The wrist of a robot turns about the forearm's long axis through a reducer with a hollow input shaft. Please design the gear on that shaft. It is driven one to one from a parallel shaft 84 mm away, at up to 3,000 rpm and 50 Nm, both ways, three shifts a day. The gear on the other shaft will be cut to match yours.

The seat is 50.03 mm in diameter, ends at a 58 mm shoulder, and carries a 6 x 6 x 14 mm key that stands 2.5 mm proud. Measured from that shoulder, a circlip on a shaft inside begins at 18.5 mm, and your gear has to end before it. The gear stays on its seat for life and runs in the wrist's oil. One per robot, 400 robots a year.

One to one at 84 mm means a pitch diameter of 84 mm. I take 28 teeth of module 3, which leaves a solid rim: the root is at 76.5 mm, so even over the keyway there are 10 mm of steel. A coarser tooth would thin that rim for strength the drive doesn't need.

At the pitch circle the peak force is 50 / 0.042 = 1,190 N. Over a 16 mm face that is about 1,190 x 2.6 / (16 x 3) = 64 MPa of tooth bending, low for case-hardened 16MnCr5. The hard case is there for wear over long shifts. A 16 mm width also leaves 2.5 mm before the circlip.

There is no hub, because the shoulder and a press fit locate the gear: the bore is ground to 50 mm for the 50.03 mm seat. The broached keyway is 2.8 mm deep, and the key sees 2,000 / (2.5 x 8) = 100 MPa. The teeth are hobbed with 0.15 mm of thinning for backlash.

The part in FreeCAD (millimetres):

```python
"""A4 gear."""

import math
import FreeCAD as App
import Part
from FreeCAD import Vector

ORIGIN = Vector(0, 0, 0)
Z = Vector(0, 0, 1)


def polar(radius, angle):
    return Vector(radius * math.cos(math.radians(angle)), radius * math.sin(math.radians(angle)), 0)


LEAD_IN = 0.5
KEY = (6, 6, 3.5, 2.8)  # DIN 6885: width, height, depth in shaft and hub; hollow shafts take the 6 mm key
MODULE = 3
FACE_WIDTH = 16
BACKLASH = 0.15
TEETH = 28
BORE = 50


def turned(profile):
    """Revolves a closed profile of (diameter, z) about the z axis."""
    points = [Vector(d / 2, 0, z) for d, z in profile]
    return Part.Face(Part.makePolygon(points + points[:1])).revolve(ORIGIN, Z, 360)


def chamfered(d, z0, z1, way):
    """The outside (1) or inside (-1) of a length, with a lead-in at each end."""
    end = d - 2 * way * LEAD_IN
    return [(end, z0), (d, z0 + LEAD_IN), (d, z1 - LEAD_IN), (end, z1)]


def keyway(d, z0, z1):
    width, _, _, deep = KEY
    return Part.makeBox(d / 2 + deep, width, z1 - z0, Vector(0, -width / 2, z0))


def half_tooth(radius, module, teeth, backlash):
    """Half the angle that a 20 degree involute tooth fills at a radius."""
    pressure = math.radians(20)
    roll = math.acos(min(1, module * teeth / 2 * math.cos(pressure) / radius))
    return math.degrees((math.pi / 2 - backlash / module) / teeth + math.tan(pressure) - pressure - math.tan(roll) + roll)


def spline(points):
    curve = Part.BSplineCurve()
    curve.interpolate(points)
    return curve.toShape()


root, over = MODULE * (TEETH / 2 - 1.25), MODULE * (TEETH / 2 + 1.1)
radii = [root + (over - root) * k / 6 for k in range(7)]
gap = [polar(r, 180 / TEETH - half_tooth(r, MODULE, TEETH, BACKLASH)) for r in radii]
other = [Vector(p.x, -p.y, 0) for p in gap]

# The seam of the blank lies in a tooth space and in the keyway
outside = chamfered(MODULE * (TEETH + 2), 0, FACE_WIDTH, 1)
inside = chamfered(BORE, 0, FACE_WIDTH, -1)
blank = turned(outside + inside[::-1]).rotated(ORIGIN, Z, 180 / TEETH)

outline = Part.Wire([
    spline(other),
    Part.makeLine(other[-1], gap[-1]),
    spline(gap[::-1]),
    Part.makeLine(gap[0], other[0]),
])
space = Part.Face(outline).extrude(Vector(0, 0, FACE_WIDTH))
spaces = [space.rotated(ORIGIN, Z, (k + 0.5) * 360 / TEETH) for k in range(TEETH)]

wheel = blank.cut(spaces)
wheel = wheel.cut(keyway(BORE, 0, FACE_WIDTH))

result = wheel
Part.show(result)
```
